- Seals a hand-worked water piston that both pushes and sucks through one tube.
- Bore: 13 mm, smooth clear plastic without draft. Travel is 3.4 mm each way from the middle.
- Piston, measured forward from its 12.8 mm flange: a neck of 5.6 mm diameter for 2.4 mm, then a button of 8 mm diameter to 3.7 mm, with a 0.7 mm lead-in.
- At one end of travel a pip in the middle of the bore's floor must meet the seal 5 mm ahead of the flange.
- Pressure: 3.1 bar in a hard push. Suction: 0.9 bar at most, which pulls the seal off its button with 12 N.
- Runs in water and silicone oil; a child fits it by hand.
- 120,000 a year.

The seal must hold both ways, so it is a double cup: the front lip takes pressure and the rear one suction. EPDM of about 50 Shore A suits water and silicone oil and stretches over the button by hand.

The lips are 13.5 mm across, 0.25 mm over the bore's wall all round. A groove in the end face, just inside each lip, lets it bend inward instead of being squeezed solid, which keeps drag down. Between them the body is only 12.4 mm, clear of the bore.

Suction tries to peel the cap off, so a ring 2.4 mm thick fills the whole neck behind the button. The front skin is 1.3 mm thick and brings the face to 5 mm, where the pip meets it. The cap is pressed in a mould that parts at mid-length, between the lips, so no flash lies on a sealing edge. Both ends have the same lips.

The model, in CadQuery:

```python
"""Large cap. Its origin is in the middle of its front face; it runs toward -y, and meets the piston's flange at y = -5."""

import cadquery as cq


def turned(*profile):
    """A revolve about the y axis, from the origin toward -y; the profile lists (distance along it, diameter)."""
    points = [(0, -profile[0][0]), *[(d / 2, -t) for t, d in profile], (0, -profile[-1][0])]
    return cq.Workplane("XY").polyline(points).close().revolve(360, (0, 0, 0), (0, 1, 0))


WAIST_BORE = 13
CAP = 4
LIP = 0.25
NECK, BUTTON = 1.2, 1.3  # the neck's length on smaller caps, and the button's on all
LARGE_CAP, LARGE_NECK = 5, 2.4  # lengths of this cap and its neck; both are longer than on smaller caps, for the knob pulls the cap against the suction
LARGE_KNOB, KNOB_LEAD = (8, 5.6), 0.7  # across this cap's button and neck, and the button's lead-in


def cap_sizes(bore):
    """A cap's length, how far from its face the knob's neck starts, the diameters of button and neck, and the button's lead-in."""
    if bore == WAIST_BORE:
        return LARGE_CAP, LARGE_CAP - LARGE_NECK, *LARGE_KNOB, KNOB_LEAD
    return CAP, CAP - NECK, 0.46 * bore, 0.46 * bore - 1.2, 0


def piston_cap(bore):
    """A double cup of 50 Shore A, run in silicone oil: the front lip seals pressure and the rear one suction.

    The lips bend into their grooves, and bear on the wall of the 13 mm bore with 4 N.
    """
    length, neck, knob, stem, lead = cap_sizes(bore)
    lip = bore + 2 * LIP
    cup = [(0, bore - 2.8), (1.1, bore - 2.6), (1.1, bore - 2), (0.2, lip - 0.9), (0.2, lip), (0.5, lip), (1.6, bore - 0.6)]
    cap = turned(*cup, *[(length - t, d) for t, d in cup[::-1]])
    lead_in = [(neck - BUTTON, knob - 2 * lead)] if lead > 0 else []
    return cap.cut(turned(*lead_in, (neck - BUTTON + lead, knob), (neck, knob), (neck, stem), (length, stem)))


result = piston_cap(WAIST_BORE)
```
